Tilting body of a welding robot's wrist; 300 a year. Origin: where tilt axis y and tool axis x cross.

- Far side: reducer output, face at y = 33, Ø38, with a Ø10 spigot and six M5 threads on Ø27. The fixed case starts at y = 37.
- Near side: trunnion, Ø37 pilot, flange at y = −53, four M4 on Ø47. It brings in a drive shaft.
- Mitre gears meet at y = −34 and need sealed grease.
- Front: tool reducer, Ø93, seat at x = 72, eight M3 on Ø84. Its Ø22 snout lies at y = −34, from x = 22. A seal ring closes the front at x = 109, eight M3 on Ø101.
- A Ø22 torch cable runs along x and bends as the wrist tilts from −105 to +130°.
- Room: a fork 114 mm wide, with bosses at y = 47 and −55, at most Ø88 round the tilt axis.
- Load: 10 kg at x = 130; 56 N m peak tilt.
- Spatter, dust.

The cable must pass between the two tilt bearings, so the body is a yoke behind a barrel. It is sand cast in A356 round one core, which keeps the end of the arm light and gives the gap without deep milling.

- The gap runs from y = −15 to 19, 34 mm for a 22 mm cable. It is open above and below and flares with R24, so the cable finds its own bend.
- The near cheek is 38 mm thick and holds the mitre gears. Its Ø37 bore opens into the gap, where a sealing cap closes it. Two M6 plugs serve for grease.
- Through that bore a tool reaches the six M5 screws in the far cheek. Each carries 56 / 0.0135 / 6 = 0.69 kN by friction.
- The Ø10 pilot is reamed through the same bore, so both tilt seats are in line from one set-up.
- The barrel is Ø109 outside and Ø93 inside. Its 8 mm wall takes the ring's M3 threads and leaves 2.5 mm to the fork on each side.

CAD program (build123d, mm):

```python
"""Wrist housing."""

import functools
import math
from collections import namedtuple
from build123d import *

X, Y, Z = Vector(1, 0, 0), Vector(0, 1, 0), Vector(0, 0, 1)
DRAFT = 1.5
STOCK = 3
LEAD_IN = 0.5
SEAL_LEAD = 0.4
SEAL_LEAD_ANGLE = 30
PITCH = {3: 0.5, 4: 0.7, 5: 0.8, 6: 1, 8: 1.25, 10: 1.5, 12: 1.75, 20: 1.5}  # M20 x 1.5 is the thread of cable glands
TAP_DRILL = {3: 2.5, 4: 3.3, 5: 4.2, 6: 5, 8: 6.8, 10: 8.5, 12: 10.2, 20: 18.5}
CLEARANCE = {3: 3.4, 4: 4.5, 5: 5.5, 6: 6.6, 8: 9, 10: 11}


def at(origin, way, across=None):
    """A place whose Z points along way."""
    return Plane(origin, across or (Y if abs(Vector(way).X) > 0.99 else X), way).location


def spaced(count, first=0):
    return [first + 360 * k / count for k in range(count)]


def polar(radius, angle):
    return radius * math.cos(math.radians(angle)), radius * math.sin(math.radians(angle))


def placed(place, points, z=0):
    """Flat points, put at a place."""
    return [(place * Pos(x, y, z)).position for x, y in points]


def circle_of(diameter, angles):
    return [polar(diameter / 2, a) for a in angles]


def ring(centre, way, diameter, angles):
    return placed(at(centre, way), circle_of(diameter, angles))


def corners(width, height, x=0, y=0):
    return [(x + i * width / 2, y + k * height / 2) for i, k in ((-1, -1), (1, -1), (1, 1), (-1, 1))]


def rounded_box(width, height, radius, x=0, y=0):
    """An outline is a list of arcs (x, y, radius), counterclockwise, joined by tangents; a negative radius is hollow."""
    return [(*c, radius) for c in dict.fromkeys(corners(width - 2 * radius, height - 2 * radius, x, y))]


def side(y):
    """The plane parallel to the arm's middle plane at y; its flat points are (x, z)."""
    return at((0, y, 0), -Y)


Cut = namedtuple("Cut", "name kind size depth way points")
ORING_CORD = 3
ORING_WIDE = 4.2
MOTOR_CORD = 1.5
MOTOR_RECESS = 1.2
J5_OUTPUT = 38
J5_OUTPUT_PCD = 27
J5_FACE = 33
J5_SPIGOT = 10
J6_CASE = 93
J6_PCD = 84
J6_SCREWS = spaced(8, 22.5)
J6_SEAT = 72
J6_OFFSET = 34
J6_SNOUT = 22


def sealed_bore(name, size, depth, way, mouth, cord=ORING_CORD, kind="line"):
    """A bore that takes an O-ring, behind a cone that is wider than the ring."""
    return [Cut(name, kind, size, depth, way, [mouth]), Cut("lead-in of the O-ring", "cone", size, SEAL_LEAD * cord, way, [mouth])]


def zero_mark(point, way):
    """One of two sunk dots that line up across a joint at its zero."""
    return Cut("zero mark", "drill", 3, 2, Vector(way), [Vector(point)])


def jig(name, kind, size, depth, place):
    return Cut(name, kind, size, depth, Plane(place).z_dir, [place.position])


WRIST = 109
WRIST_NECK = (50, 60)
WRIST_FRONT = 109
WRIST_HUB, NEAR_CHEEK, FAR_CHEEK, YOKE, YOKE_THROAT, YOKE_BELL, OUTPUT_SCREW_SEAT = 32, -53, 35, (-15, 19), 38, 24, 25
TRUNNION_PILOT = 37
TRUNNION_PCD = 47
TRUNNION_SCREWS = spaced(4, 45)
SEALING_CAP_Y = -17
WRIST_RING_PCD, WRIST_RING_SCREWS = 101, spaced(8)
TRUNNION_THREADS = Cut("trunnion screws", "tap", 4, 12, -Y, ring(Y * NEAR_CHEEK, -Y, TRUNNION_PCD, TRUNNION_SCREWS))
J6_CASE_THREADS = Cut("reducer screws", "tap", 3, 8, X, ring(X * J6_SEAT, X, J6_PCD, J6_SCREWS))
WRIST_RING_THREADS = Cut("ring screws", "tap", 3, 8, X, ring(X * WRIST_FRONT, X, WRIST_RING_PCD, WRIST_RING_SCREWS))
WRIST_GREASE = [at((0, -J6_OFFSET, s * (WRIST_HUB - 1)), Z * s) for s in (1, -1)]  # in and out
WRIST_FRONT_CUTS = [
    Cut("front face", "face", (WRIST + 6, WRIST + 6), 8, X, [X * WRIST_FRONT]),
    Cut("reducer seat", "bore", J6_CASE, WRIST_FRONT - J6_SEAT, X, [X * WRIST_FRONT]),
    *sealed_bore("snout seat", J6_SNOUT, J6_SEAT - 12, X, Vector(J6_SEAT, -J6_OFFSET, 0), MOTOR_CORD, "ream"),
    WRIST_RING_THREADS,
]
WRIST_FAR_CUTS = [
    Cut("far cheek", "clear", 2 * WRIST_HUB, 6, Y, [Y * FAR_CHEEK]),
    Cut("output seat", "clear", J5_OUTPUT + 1, FAR_CHEEK - J5_FACE + 1, Y, [Y * J5_FACE]),
    Cut("output screw holes", "drill", CLEARANCE[5], J5_FACE - YOKE[1] + 1, Y, ring(Y * J5_FACE, Y, J5_OUTPUT_PCD, spaced(6))),
]
WRIST_NEAR_CUTS = [
    Cut("near cheek", "clear", 2 * WRIST_HUB, 6, -Y, [Y * NEAR_CHEEK]),
    Cut("O-ring recess", "clear", TRUNNION_PILOT + ORING_WIDE, MOTOR_RECESS + 0.5, -Y, [Y * (NEAR_CHEEK + MOTOR_RECESS)]),
    Cut("gear room", "bore", TRUNNION_PILOT, SEALING_CAP_Y - NEAR_CHEEK - MOTOR_RECESS, -Y, [Y * (NEAR_CHEEK + MOTOR_RECESS)]),
    Cut("output screw seat", "spot", TRUNNION_PILOT - 1, OUTPUT_SCREW_SEAT - SEALING_CAP_Y + 1, -Y, [Y * OUTPUT_SCREW_SEAT]),
    Cut("output pilot, in line with the trunnion's", "ream", J5_SPIGOT, J5_FACE - OUTPUT_SCREW_SEAT + 1, -Y, [Y * OUTPUT_SCREW_SEAT]),
    TRUNNION_THREADS,
]
WRIST_JIG_CUTS = [J6_CASE_THREADS, *(jig("grease plug", "thread", 6, 14, place) for place in WRIST_GREASE),
    zero_mark((WRIST_NECK[1] + 6, WRIST / 2, 0), Y)]


def tangents(arcs, inset=0):
    """For each arc of an outline: its centre, its radius, and the angles of the normals where it begins and ends."""
    arcs = [(Vector(x, y), r - inset) for x, y, r in arcs]
    normals = [math.atan2((b - a).Y, (b - a).X) - math.acos((r - s) / (b - a).length) for (a, r), (b, s) in zip(arcs, arcs[1:] + arcs[:1])]
    return [(centre, r, normals[k - 1], normals[k]) for k, (centre, r) in enumerate(arcs)]


def outline(arcs, inset=0):
    """The face inside an outline."""
    bends = []
    for centre, r, begin, end in tangents(arcs, inset):
        turn = (end - begin) % math.tau if r > 0 else -((begin - end) % math.tau)
        bends.append([centre + Vector(math.cos(begin + turn * t), math.sin(begin + turn * t)) * r for t in (0, 0.5, 1)])
    pairs = zip(bends, bends[1:] + bends[:1])
    return Face(Wire([e for a, b in pairs for e in (Edge.make_three_point_arc(*a), Edge.make_line(a[2], b[0]))]))


def disc(diameter, x=0, y=0):
    return Face(Wire.make_circle(diameter / 2, Plane((x, y, 0))))


def polygon(points):
    return Face(Wire.make_polygon([Vector(*p) for p in points]))


def half_section(points):
    """(diameter, z) points as a face to revolve about Z."""
    return polygon([(d / 2, 0, z) for d, z in points])


def turned(points, place=Location()):
    return place * Solid.revolve(half_section(points), 360, Axis.Z)


def rod(diameter, start, end, place=Location()):
    return place * Solid.make_cylinder(diameter / 2, abs(end - start), Plane((0, 0, min(start, end))))


def block(x, y, z):
    return Solid.make_box(*(abs(b - a) for a, b in (x, y, z)), Plane((min(x), min(y), min(z))))


def prism(face, start, end, place=Location()):
    return place * Solid.extrude(Pos(0, 0, start) * face, Z * (end - start))


def drafted(face, start, end, edge=0, draft=DRAFT):
    """A flat face drawn from z = start to z = end with draft, its far edge rounded."""
    with BuildPart() as part:
        extrude(face if face.normal_at().Z > 0 else -face, abs(end - start), taper=draft)
        if edge:
            fillet(part.edges().group_by(Axis.Z)[-1], edge)
    solid = part.part.solid()
    return Pos(0, 0, start) * (solid if end > start else solid.mirror(Plane.XY))


def slab(face, near, far, edge=0, parting=0, draft=DRAFT):
    """A side outline drawn from the parting to y = near and y = far."""
    first, *rest = [drafted(face, -parting, -y, edge, draft) for y in (near, far) if y != parting]
    return side(0) * (first.fuse(*rest) if rest else first)


def cutter(cut):
    d, deep = cut.size, cut.depth
    if cut.kind == "face":
        return prism(polygon(corners(*d)), 0, deep)
    if cut.kind in ("spot", "clear"):
        return prism(outline(d) if isinstance(d, list) else disc(d), 0, deep)
    if cut.kind == "bore":
        return turned([(0, 0.5), (d + 2 * LEAD_IN, 0.5), (d + 2 * LEAD_IN, 0), (d, -LEAD_IN), (d, -deep), (0, -deep)])
    if cut.kind == "mouth":
        return turned([(0, 0.5), (d + 2 * LEAD_IN, 0.5), (d + 2 * LEAD_IN, 0), (d - 2 * LEAD_IN, -2 * LEAD_IN), (0, -2 * LEAD_IN)])
    if cut.kind == "cone":
        long = deep / math.tan(math.radians(SEAL_LEAD_ANGLE))
        return turned([(0, 0.2), (d + 2 * deep, 0.2), (d + 2 * deep, 0), (d - 2 * deep, -2 * long), (0, -2 * long)])
    if cut.kind == "tap":
        floor = -deep - 3 * PITCH[d]
        return turned([(0, 2), (d, 2), (d, -deep), (TAP_DRILL[d], -deep), (TAP_DRILL[d], floor), (0, floor)])
    return rod(d, -deep, 2)


def machine(*cuts):
    """Takes machined features off the part that is being built."""
    for cut in cuts:
        tool = cutter(cut)
        add([at(p, cut.way) * tool for p in cut.points], mode=Mode.SUBTRACT)


@functools.cache
def wrist_body():
    with BuildPart() as part:
        add(slab(outline([(0, 0, WRIST_HUB), (WRIST_NECK[0] + 2, -8, 12), (WRIST_NECK[0] + 2, 8, 12)]), NEAR_CHEEK + 1, FAR_CHEEK - 1, 3))
        add(slab(disc(2 * WRIST_HUB - 4), NEAR_CHEEK - 2, FAR_CHEEK + 2))
        add(turned([(0, WRIST_NECK[0] - 2), (J6_CASE - 1, WRIST_NECK[0]), (WRIST, WRIST_NECK[1]), (WRIST, WRIST_FRONT + 2), (0, WRIST_FRONT + 5)],
            at((0, 0, 0), X)))
    return part.part


@functools.cache
def wrist_room():
    """The gap of the yoke with its bell, and the rooms of the mitre gears and the J6 reducer."""
    axis, floor, lip = at((0, 0, 0), X), J6_SEAT + STOCK, 60
    with BuildPart() as part:
        add(block((-WRIST_HUB - 2, floor + 1), YOKE, (-WRIST / 2, WRIST / 2)))
        for s in (1, -1):
            bell = outline(rounded_box(lip, lip, YOKE_BELL, floor - YOKE_BELL + lip / 2, s * (YOKE_THROAT + lip) / 2))
            add(prism(bell, -lip, lip, side(0)), mode=Mode.SUBTRACT)
        add(rod(J6_CASE - 2 * STOCK, floor, WRIST_FRONT + 8, axis))
        add(rod(J6_SNOUT - 2 * STOCK, 0, floor + 1, Pos(0, -J6_OFFSET, 0) * axis))
        add(rod(TRUNNION_PILOT - 2 * STOCK, 0, STOCK - NEAR_CHEEK, side(0)))
    return part.part


with BuildPart() as part:
    add(wrist_body())
    add(wrist_room(), mode=Mode.SUBTRACT)
    machine(*WRIST_FRONT_CUTS, *WRIST_FAR_CUTS, *WRIST_NEAR_CUTS, *WRIST_JIG_CUTS)

result = part.part
```
